We need the fixed axle for a gym machine's lever arm. There are two on each machine, so 400 a year.

It sits between two upright steel links, 12 mm thick, whose inside faces must end up 96 mm apart once tightened. Each link has a 13 mm hole on the axle's line. The arm's hub turns on the axle in two flanged, oil-filled bronze bushes to ISO 2795 with a 25 mm bore. Over their flanges they measure 95.6 mm, and that 0.4 mm of end play must survive tightening.

In the worst case, with the arm pushed against its upper stop, one bush loads the axle with 4.8 kN, centred 13 mm from the link's face, and that link takes 4.1 kN. The arm swings 50° all day. Nobody will grease it.

The axle doubles as the spacer. It is faced to 96 mm, so the links are drawn up against its ends and the bushes keep their 0.4 mm.

C45 bar is turned, tapped M12 at both ends, ground to 24.96 mm for a 0.04 mm running clearance in the bushes, and blackened. The ground surface matters because the bronze rubs on it all day.

Each thread is 24 mm deep, in a drilling 30 mm deep. An M12 x 35 bolt, through its washer and the link, uses about 20 mm of it. Tightened to 100 N·m it clamps with about 42 kN, and at a friction of 0.15 the joint holds 6 kN against the link's 4.1 kN, so the axle stays put.

Bending is slight: 4.1 kN × 13 mm = 53 N·m, or about 37 MPa beside the tapped hole. The ends have 0.5 mm chamfers.

The part in OpenSCAD (millimetres):

```openscad
// Axle.

$fn = 96;

FORK_GAP = 96;
BEARING_BORE = 25;
// the axle fills the fork, and two M12 bolts draw the links onto its ends
AXLE_D = BEARING_BORE - 0.04;
AXLE_TAP = 24;
CHAMFER = 0.5;
eps = 0.01;

module chamfered_rod(d, h, c) {
    rotate_extrude()
        polygon([
            [0, 0], [d / 2 - c, 0], [d / 2, c],
            [d / 2, h - c], [d / 2 - c, h], [0, h]
        ]);
}

// hole down from z = 0
module hole(d, depth) {
    translate([0, 0, -depth])
        cylinder(d = d, h = depth + eps);
}

module axle() {
    difference() {
        chamfered_rod(AXLE_D, FORK_GAP, CHAMFER);
        translate([0, 0, FORK_GAP / 2])
            for (end = [0, 1])
                mirror([0, 0, end])
                    translate([0, 0, FORK_GAP / 2]) {
                        hole(12, AXLE_TAP);
                        hole(10.2, AXLE_TAP + 6);
                    }
    }
}

axle();
```
